A servo motor hangs from its machine by this part, which also holds the front shaft bearing. Sizes count from the mounting face: the machine takes a 95 j6 pilot up to 3 mm high and four bolts in 10 mm holes on a 115 mm circle, and nothing else may stand proud outside the pilot; a 20 x 47 x 14 bearing is centred 18.35 mm behind and brings 659 N radially and 590 N either way along the shaft without end play, with room in front for a 52 mm shaft seal, 7 wide. The housing's end lies 10.2 mm behind, with an 89 mm bore to seal and M3 threads on a 104.4 mm circle at 30 and 60° in each quarter; the winding leaves 20 mm of depth, or 28 mm within 60 mm diameter, torque reaches 19.8 N m, and 6,000 a year are wanted.

Pilot, bearing and housing must share one axis, while the rest only has to be stiff and light. So it is die-cast in A380 and turned on its seats; pilot and bearing seat are cut in one clamping.

A 60 mm hub joins the pilot ring through a 3 mm floor and four ribs on the diagonals, where the bolts are. The floor's middle is only 2.9 mm from the bearing's, so the 659 N hardly tilts the hub. The ribs are cored from behind to avoid thick metal.

The bearing seat is 46.975 mm, a light press. A shoulder of 41 mm stops the bearing, and a groove with a 15° face lets a bevelled circlip wedge it tight. Ahead lies the 52 mm seal bore, 8 deep.

The M3 heads sit in notches 5.4 mm deep, 2.4 below the mounting face. The spigot carries an O-ring groove.

The model, in build123d:

```python
"""Front end bell."""

import functools
import math
from build123d import *

STOCK = 0.5  # left on faces that are machined
DRAFT_OUT, DRAFT_IN, CAST_FILLET = 1.5, 2.5, 0.6
LEAD_IN = 0.5
M3_CLEAR = 3.4
GLAND_DEPTH = 1.2
GLAND_WIDTH = 2
SPIGOT_PLAY = 0.04
FLANGE, FLANGE_T, FLANGE_CORNER = 98.3, 10.2, 6
BOLT_CIRCLE, BOLT_HOLE, BOLT_CORE = 115, 10, 9.2
PILOT_D, PILOT_H, PILOT_BORE = 95, 2.8, 84
RELIEF_R, RELIEF_W = 45.5, 11  # the pilot is set back beside each screw
HUB_D, HUB_END, HUB_END_D = 60, -27.3, 56
RIB_TOP, RIB_ANGLE, RIB_STEP_D, RIB_STEP_TOP = -1, 34, 66, 1
EJECTOR_D, EJECTOR_DEPTH, EJECTOR_R = 5, 0.2, 37.5  # one mark on each rib
POCKET_FLOOR, BELL_WALL = -14, 3
SEAL_BORE, SEAL_FLOOR = 52, -5.2  # takes the optional 20 x 52 x 7 shaft seal
TIE_CIRCLE, TIE_ANGLES = 104.4, (30, 60, 120, 150, 210, 240, 300, 330)
NOTCH_R, NOTCH_DEPTH = 4.2, 5.4
CORING_R, CORING_W, CORING_L, CORING_FLOOR = 46.6, 2.6, 11, -4  # pockets under the housing's wall
FRONT_SPIGOT_END, FRONT_GLAND = POCKET_FLOOR - BELL_WALL, -13.2
FRONT_BEARING = (20, 47, 14, 28.6)
FRONT_SEAT_GRIP = 0.025  # N7
BORE_CLIP_T = 1.75
BORE_CLIP_BEVEL = 15
BORE_CLIP_BEVEL_D = 46
BORE_CLIP_GROOVE, BORE_CLIP_RELIEF, BORE_CLIP_EDGE = 50.5, 0.4, 3.9  # the groove reaches behind the bearing's face
FRONT_BEARING_FACE = SEAL_FLOOR - LEAD_IN - BORE_CLIP_EDGE - BORE_CLIP_T
FRONT_BEARING_BACK = FRONT_BEARING_FACE - FRONT_BEARING[2]
FRONT_SHOULDER_D = 41
FRONT_BORE = 89


def polar(r, angle):
    return r * math.cos(math.radians(angle)), r * math.sin(math.radians(angle))


def slope(angle):
    return math.tan(math.radians(angle))


TIE_SCREWS = [polar(TIE_CIRCLE / 2, a) for a in TIE_ANGLES]
BOLT_HOLES = [polar(BOLT_CIRCLE / 2, 45 + 90 * k) for k in range(4)]


def section(points):
    """A face through (radius, z) points, to revolve about z; a third value rounds that corner."""
    return Plane.XZ * rounded(points)


def disc(diameter):
    return Face(Wire.make_circle(diameter / 2))


def rounded(corners):
    """A flat face through (x, y) or (x, y, radius) corners."""
    with BuildSketch() as outline:
        Polygon(*[c[:2] for c in corners], align=None)
        for c in corners:
            if len(c) > 2:
                fillet(outline.vertices().sort_by_distance((*c[:2], 0))[0], c[2])
    return outline.face()


def drafted(face, start, end, angle, edge=0):
    """The flat face, put at z = start, drawn to z = end and shrinking by the draft angle; the far edge may be rounded."""
    face = face if face.normal_at().Z > 0 else -face
    solid = Solid.extrude_taper(face, (0, 0, abs(end - start)), angle)
    if edge:
        solid = solid.fillet(edge, solid.faces().sort_by(Axis.Z)[-1].edges())
    return Pos(0, 0, start) * (solid if end > start else solid.mirror(Plane.XY))


def sector(inner, outer, angle, corner):
    """A piece of a ring about +x."""
    with BuildSketch() as outline:
        Circle(outer)
        Circle(inner, mode=Mode.SUBTRACT)
        Polygon((0, 0), polar(2 * outer, -angle / 2), polar(2 * outer, angle / 2), align=None, mode=Mode.INTERSECT)
        fillet(outline.vertices(), corner)
    return outline.face()


def gland(diameter, middle, way):
    """An O-ring groove in a spigot, as profile points that run along z in that way."""
    r, floor, half = (diameter - SPIGOT_PLAY) / 2, diameter / 2 - GLAND_DEPTH, way * GLAND_WIDTH / 2
    return [(r, middle - half), (floor, middle - half), (floor, middle + half), (r, middle + half)]


CORNER_R = 70  # clears the corners of the square flange
FRONT_SEAT_R = (FRONT_BEARING[1] - FRONT_SEAT_GRIP) / 2
PILOT_PROFILE = [(PILOT_D / 2 - LEAD_IN, PILOT_H), (PILOT_D / 2, PILOT_H - LEAD_IN), (PILOT_D / 2, 0), (CORNER_R, 0)]
FRONT_BORE_PROFILE = [
    (SEAL_BORE / 2 + LEAD_IN, PILOT_H), (SEAL_BORE / 2, PILOT_H - LEAD_IN), (SEAL_BORE / 2, SEAL_FLOOR),
    (FRONT_SEAT_R + LEAD_IN, SEAL_FLOOR), (FRONT_SEAT_R, SEAL_FLOOR - LEAD_IN), (FRONT_SEAT_R, FRONT_BEARING_BACK),
    (FRONT_SHOULDER_D / 2, FRONT_BEARING_BACK), (FRONT_SHOULDER_D / 2, HUB_END),
]


def clip_bevel(diameter):
    """A point of the bore circlip's bevel, from the bearing's face."""
    return diameter / 2, BORE_CLIP_T - (diameter - BORE_CLIP_BEVEL_D) / 2 * slope(BORE_CLIP_BEVEL)


CLIP_GROOVE_PROFILE = [(r, z + FRONT_BEARING_FACE) for r, z in (
    clip_bevel(BORE_CLIP_BEVEL_D), clip_bevel(BORE_CLIP_GROOVE), (BORE_CLIP_GROOVE / 2, -BORE_CLIP_RELIEF), (BORE_CLIP_BEVEL_D / 2, -BORE_CLIP_RELIEF))]


def spigot_profile(diameter, tip, seat):
    """A spigot from its chamfered tip to the face that it stands on."""
    r, way = (diameter - SPIGOT_PLAY) / 2, math.copysign(1, seat - tip)
    return [(r - LEAD_IN, tip), (r, tip + way * 2 * LEAD_IN), (r, seat), (CORNER_R, seat)]


def cast_spigot(diameter, root, tip):
    """A spigot as cast: with stock, draft and a fillet at its root."""
    r, way = diameter / 2 + STOCK, math.copysign(1, tip - root)
    profile = [(0, root - way), (r + CAST_FILLET, root - way), (r + CAST_FILLET, root), (r, root, CAST_FILLET), (r - abs(tip - root) * slope(DRAFT_OUT), tip), (0, tip)]
    return Solid.revolve(section(profile), 360, Axis.Z)


def spigot_cut(diameter, tip, seat, groove):
    """What the lathe takes off round a spigot with its O-ring groove."""
    profile = spigot_profile(diameter, tip, seat)
    return section([*profile[:2], *gland(diameter, groove, math.copysign(1, seat - tip)), *profile[2:], (CORNER_R, tip)])


def flange_pockets(top):
    """The room between hub and pilot ring, less the four ribs on the diagonals."""
    lean = (top - POCKET_FLOOR) * slope(DRAFT_IN)
    with BuildPart() as room:
        revolve(Rot(0, 0, 45) * section([(HUB_D / 2, top), (HUB_D / 2 + lean, POCKET_FLOOR), (PILOT_BORE / 2 - lean, POCKET_FLOOR), (PILOT_BORE / 2, top)]), Axis.Z)
        with PolarLocations(0, 4, start_angle=45):
            add(drafted(sector(HUB_D / 2 - 4, PILOT_BORE / 2 + 4, RIB_ANGLE + 2, 1), POCKET_FLOOR - 1, RIB_TOP, DRAFT_IN), mode=Mode.SUBTRACT)
        fillet([e for e in room.edges() if e.bounding_box().min.Z < POCKET_FLOOR + 0.1], 1.2)
        with PolarLocations(0, 4, start_angle=45):
            add(drafted(sector(HUB_D / 2 - 3, RIB_STEP_D / 2, RIB_ANGLE - 3, 1), RIB_TOP, RIB_STEP_TOP, 2 * DRAFT_IN), mode=Mode.SUBTRACT)
    return room.part


@functools.cache
def front_bell_casting():
    top, face, back = PILOT_H + STOCK, STOCK, -FLANGE_T - STOCK
    x, y = TIE_SCREWS[0]
    apex = x - NOTCH_R * (1 + math.sqrt(2))
    notch = rounded([(apex, y + NOTCH_R, NOTCH_R), (apex + 20, y + NOTCH_R - 20), (apex + 20, y + NOTCH_R)])
    hollow = drafted(sector(HUB_END_D / 2 + 1.5, PILOT_BORE / 2 - 1, RIB_ANGLE - 7, 2), FRONT_SPIGOT_END, RIB_TOP - BELL_WALL, DRAFT_IN, 1)
    with BuildSketch() as coring:
        SlotOverall(CORING_L, CORING_W, rotation=90)
    seal, seat, shoulder = SEAL_BORE / 2 - STOCK, FRONT_BEARING[1] / 2 - STOCK, FRONT_SHOULDER_D / 2 - STOCK
    with BuildPart() as bell:
        with BuildSketch(Plane.XY.offset(back)):
            RectangleRounded(FLANGE, FLANGE, FLANGE_CORNER)
        extrude(amount=face - back, taper=DRAFT_OUT)
        with BuildSketch(Plane.XY.offset(face)):  # pilot ring
            Circle(PILOT_D / 2 + STOCK)
        extrude(amount=top - face, taper=DRAFT_OUT)
        add(cast_spigot(FRONT_BORE, back, FRONT_SPIGOT_END))
        add(drafted(disc(HUB_END_D + 0.8), FRONT_SPIGOT_END, HUB_END, DRAFT_IN))  # bearing hub
        fillet(bell.edges().filter_by(GeomType.CIRCLE).filter_by_position(Axis.Z, FRONT_SPIGOT_END - 0.1, FRONT_SPIGOT_END + 0.1).sort_by(SortBy.RADIUS)[0], 0.8)
        add(flange_pockets(top), mode=Mode.SUBTRACT)
        with PolarLocations(0, 4, start_angle=45):  # the ribs are cored from behind
            add(hollow, mode=Mode.SUBTRACT)
        with PolarLocations(EJECTOR_R, 4, start_angle=45):
            add(drafted(disc(EJECTOR_D), RIB_TOP, RIB_TOP - EJECTOR_DEPTH, 4 * DRAFT_IN), mode=Mode.SUBTRACT)
        with PolarLocations(CORING_R, 12, start_angle=15):
            add(drafted(coring.face(), back - CAST_FILLET, CORING_FLOOR, DRAFT_IN, CAST_FILLET), mode=Mode.SUBTRACT)
        with PolarLocations(0, 4):  # notches for the screw heads
            add([drafted(n, face, -NOTCH_DEPTH, DRAFT_IN, CAST_FILLET) for n in (notch, notch.mirror(Plane.XZ))], mode=Mode.SUBTRACT)
        relief = drafted(rounded([(RELIEF_R, -RELIEF_W / 2, 1), (RELIEF_R + 5, -RELIEF_W / 2 - 2), (RELIEF_R + 5, RELIEF_W / 2 + 2), (RELIEF_R, RELIEF_W / 2, 1)]), top, face, 2 * DRAFT_IN)
        with Locations(*[Rot(0, 0, a) for a in TIE_ANGLES]):
            add(relief, mode=Mode.SUBTRACT)
        cored = [(0, top), (seal, top), (seal - 0.3, SEAL_FLOOR + STOCK, CAST_FILLET), (seat + 0.2, SEAL_FLOOR + STOCK), (seat - 0.3, FRONT_BEARING_BACK + STOCK, CAST_FILLET),
                 (shoulder + 0.1, FRONT_BEARING_BACK + STOCK), (shoulder - 0.1, HUB_END), (0, HUB_END)]
        revolve(section(cored), Axis.Z, mode=Mode.SUBTRACT)
        with Locations(*BOLT_HOLES):
            add(drafted(disc(BOLT_CORE), face, back, DRAFT_IN), mode=Mode.SUBTRACT)
    return bell.part


above = PILOT_H + 2 * STOCK
with BuildPart() as bell:
    add(front_bell_casting())
    revolve(section([(0, above), (0, PILOT_H), *PILOT_PROFILE, (CORNER_R, above)]), Axis.Z, mode=Mode.SUBTRACT)
    revolve(section([(0, PILOT_H), *FRONT_BORE_PROFILE, (0, HUB_END)]), Axis.Z, mode=Mode.SUBTRACT)
    revolve(section(CLIP_GROOVE_PROFILE), Axis.Z, mode=Mode.SUBTRACT)
    revolve(spigot_cut(FRONT_BORE, FRONT_SPIGOT_END, -FLANGE_T, FRONT_GLAND), Axis.Z, mode=Mode.SUBTRACT)
    with Locations(*BOLT_HOLES):
        Hole(BOLT_HOLE / 2)
    with Locations(*TIE_SCREWS):
        Hole(M3_CLEAR / 2)

result = bell.part
```
